We need the push button on top of a robot vacuum; one part has to work two keys separately. It sits in an oval opening, 38.5 x 24.5 mm with round ends, through a cover 5 mm thick, and should be flush with the top. Take the opening's centre and the cover's underside as datum. The two keys stand 8 mm either side of the centre on the long axis, with their tops 7.4 mm below the underside, and each travels 0.25 mm. Two pegs, 2.9 mm thick and 2.5 mm long, point down from the underside 29 mm either side of the centre on the short axis. The cover's underside is ABS. The button gets finger presses for years and must not rattle or fall out when the robot is turned over. 50,000 a year.

One press must reach one key, so the cap has to rock. I hang it on two arms along the short axis, 2.4 mm wide and 1.2 mm thick, which bend and twist when a finger presses either end. Their 7 mm pads are bonded under the cover. One has a round hole for its peg and the other a slot, so the peg spacing can vary.

The cap is 38 x 24 mm, which leaves 0.25 mm all round, and a flange 1.5 mm wider stops it from coming out upward. Two plungers end 0.35 mm above the keys, so a full press moves 0.6 mm. Each arm is free over 12 mm, and its strain is at most 3 x 1.2 x 0.6 / 12² = 1.5%. I choose polycarbonate because it takes that repeatedly with more margin than ABS. It is injection moulded in one piece, with walls of 1.6 mm. Shallow dishes in the top show the finger where the keys are.

CAD program (build123d, mm):

```python
"""Button. Heights count from the floor under the robot: the cover's underside, the brief's datum, lies at z = 72 and its top at z = 77."""

import math
from functools import cache
from build123d import *

CUT = Mode.SUBTRACT
DRAFT = 0.7
DECK_Z = 72
TOP_Z = 77
BUTTON_L = 38
BUTTON_W = 24
KEY_PITCH = 16
BUTTON_PEG = 29
TOWER_TOP = 58  # underside of the circuit board that carries the keys
BOARD_T = 1.6


def tan(angle):
    return math.tan(math.radians(angle))


def outline(corners, z=0.0, inset=0.0):
    """A closed outline through corners (x, y) or (x, y, radius), moved inward by inset."""
    if sum(a[0] * b[1] - b[0] * a[1] for a, b in zip(corners, corners[1:] + corners[:1])) < 0:
        corners = corners[::-1]
    points, bends = [Vector(c[0], c[1], z) for c in corners], []
    for k, point in enumerate(points):
        a, b = (point - points[k - 1]).normalized(), (points[(k + 1) % len(points)] - point).normalized()
        left_a, left_b, hand = Vector(-a.Y, a.X), Vector(-b.Y, b.X), math.copysign(1, a.cross(b).Z)
        point += (left_a + left_b) * (inset / (1 + a.dot(b)))
        if len(corners[k]) > 2 and corners[k][2]:
            radius = corners[k][2] - hand * inset
            run = radius * tan(a.get_angle(b) / 2)
            centre = point - a * run + left_a * (hand * radius)
            bends.append((point - a * run, centre + (point - centre).normalized() * radius, point + b * run))
        else:
            bends.append((point,))
    edges = []
    for bend, following in zip(bends, bends[1:] + bends[:1]):
        if len(bend) == 3:
            edges.append(Edge.make_three_point_arc(*bend))
        if (following[0] - bend[-1]).length > 1e-6:
            edges.append(Edge.make_line(bend[-1], following[0]))
    return Wire(edges)


def rect(x0, x1, y0, y1, r=0):
    return [(x0, y0, r), (x1, y0, r), (x1, y1, r), (x0, y1, r)]


def oval(x, y, length, width):
    return rect(x - length / 2, x + length / 2, y - width / 2, y + width / 2, min(length, width) / 2)


def prism(corners, z0, z1, draft=DRAFT, inset=0.0):
    """The outline, true at z0, leaning inward by the draft on its way to z1."""
    if not draft:
        return Solid.extrude(Face(outline(corners, z0, inset)), (0, 0, z1 - z0))
    return Solid.make_loft([outline(corners, z0, inset), outline(corners, z1, inset + abs(z1 - z0) * tan(draft))], ruled=True)


def block(x0, x1, y0, y1, z0, z1, draft=0.0, r=0):
    return prism(rect(x0, x1, y0, y1, r), z0, z1, draft)


def rod(start, end, d, draft=0.0):
    way = Vector(end) - Vector(start)
    plane = Plane(start, z_dir=way)
    return Solid.make_cone(d / 2, d / 2 - way.length * tan(draft), way.length, plane) if draft else Solid.make_cylinder(d / 2, way.length, plane)


def post(x, y, d, z0, z1, draft=DRAFT):
    """A boss or core pin, d across at z0 and narrowing toward z1."""
    return rod((x, y, z0), (x, y, z1), d, draft)


def disc(x, y, d, z0, z1):
    return post(x, y, d, z0, z1, 0)


@cache
def make_button():
    face, keys = oval(0, 0, BUTTON_L, BUTTON_W), (-KEY_PITCH / 2, KEY_PITCH / 2)
    with BuildPart() as button:
        add([prism(face, DECK_Z, TOP_Z), prism(face, DECK_Z - 1.2, DECK_Z, 0, -1.5)])
        add([block(-1.2, 1.2, -BUTTON_PEG, BUTTON_PEG, DECK_Z - 1.2, DECK_Z), *[disc(0, y, 7, DECK_Z - 1.2, DECK_Z) for y in (-BUTTON_PEG, BUTTON_PEG)]])  # the cap rocks on these two arms
        add(prism(face, DECK_Z - 1.2, TOP_Z - 1.6, inset=1.6), mode=CUT)
        add(prism(face, TOP_Z - 0.4, TOP_Z, 0, 1.7).cut(prism(face, TOP_Z - 1, TOP_Z + 1, 0, 2.7)), mode=CUT)  # the ring round the keys
        add([post(x, 0, 12.6, TOP_Z, TOP_Z - 0.3, 60) for x in keys], mode=CUT)
        add([disc(0, -BUTTON_PEG, 3, 60, 80), prism(oval(0, BUTTON_PEG, 3, 3.8), 60, 80, 0)], mode=CUT)  # a hole and a slot for the cover's pegs
        add([post(x, 0, 3, TOP_Z - 1.6, TOWER_TOP + BOARD_T + 5.35) for x in keys])  # the plungers stand 0.35 off the keys
    return button.part


result = make_button()
```
